A swinging cylinder eye must be kept from walking off its pin, and this cap does it by clamping the inner ring of the eye's roller bearing. The ring's bore is 40 mm and its shoulder about 49 mm across. The pin ends 0.5 mm below the ring's face and has two M8 threads, 22 mm apart. All this lies 20 mm deep in the eye's 68 mm bore, where a circlip leaves 58 mm free. The eye turns round the cap, and side forces are small. A fitter has to reach the screws with a plain socket. Build 4,000 a year.

Two diameters bound this cap: it has to cover the inner ring but never touch the outer one. I make it 50 mm across with 1 mm chamfers, so its flat face is 48 mm and bears on the inner ring alone. It also clears the circlip by 4 mm all round.

The pin stops short of the ring, so a flat face is enough and no recess is needed. The cap is 16 mm thick. Strength asks for far less, but this lifts the hexagon heads to the mouth of the eye, where a socket goes straight on.

Two 9 mm holes match the pin's threads. It is turned and parted off from S355 bar, drilled in a jig, and blackened. Both faces are alike, so it can't go on the wrong way round.

CAD program (OpenSCAD, mm):

```openscad
// Pivot cap, drawn in its place: z runs out along the pin from the middle of the bearing, so the face that bears on the inner ring is at z = 19.

$fn = 96;

CLEAR_8 = 9;
B5008 = [40, 68, 38];
CAP_T = 16;
CAP_D = 50;
EDGE = 1;

BEARING_FACE = B5008[2] / 2;
CAP_SCREWS = [[0, -11], [0, 11]];

eps = 1;

// A disc with a chamfer on both edges.
module blank(d, h, edge) {
    r = d / 2;
    rotate_extrude()
        polygon([
            [0, 0], [r - edge, 0], [r, edge],
            [r, h - edge], [r - edge, h], [0, h]
        ]);
}

translate([0, 0, BEARING_FACE])
    difference() {
        blank(CAP_D, CAP_T, EDGE);

        // cap screws
        for (at = CAP_SCREWS)
            translate([at[0], at[1], -eps])
                cylinder(d = CLEAR_8, h = CAP_T + 2 * eps);
    }
```
